The fixed side of a breaker contact needs a piece that meets the moving arm, joined permanently to a copper carrier.

- Carrier: a copper strip 14.4 mm wide, with a flat 4.1 mm high between two bends.
- Opposing contact: a silver-plated copper arm 2 mm thick with a rounded nose. It lands at the middle of the flat and stays on that spot while its spring is pressed further.
- Contact plane: 1 mm in front of the carrier's face.
- Contact force: 8 to 11 N.
- Current: 63 A continuous; the contact also opens faults up to 4.5 kA.
- It must resist welding and conduct heat into the carrier.
- Supply: 200,000 pieces a year.

Plain copper would oxidise and weld too readily here. Silver with tin oxide keeps contact resistance low and resists welding, so I use it only where the arm lands.

A tablet 4 mm high fits the 4.1 mm flat without riding on either bend. It is 5 mm wide, leaving 1.5 mm on each side of the 2 mm arm for misalignment. Thickness is 1 mm, as the contact plane requires. That makes only about 20 mm³ of silver material.

Powder pressing and sintering suit the oxide mixture and produce the tablet without cutting waste. Both faces are plain and parallel: one is brazed over its whole area to carry current and heat, and the other meets the arm's rounded nose. Braze wets the oxide mixture poorly, so with a tablet of mixture right through the joint could leave gaps, overheat or let go. The brazed face is therefore a 0.2 mm layer of fine silver, pressed and sintered together with 0.8 mm of the mixture, so the thickness stays 1 mm. The tablet must be brazed with its silver side to the carrier. The four upright corners have 0.5 mm radii, so the press tool has no sharp corners.

CAD program (OpenSCAD, mm):

```openscad
// Contact tip.

$fn = 96;

tip = [4, 5, 1];  // the lowest 0.2 is fine silver, for brazing; the rest is silver-tin oxide
corner_radius = 0.5;

module rounded_rect(size, r) {
    offset(r = r)
        square([size[0] - 2 * r, size[1] - 2 * r], center = true);
}

linear_extrude(height = tip[2])
    rounded_rect([tip[0], tip[1]], corner_radius);
```
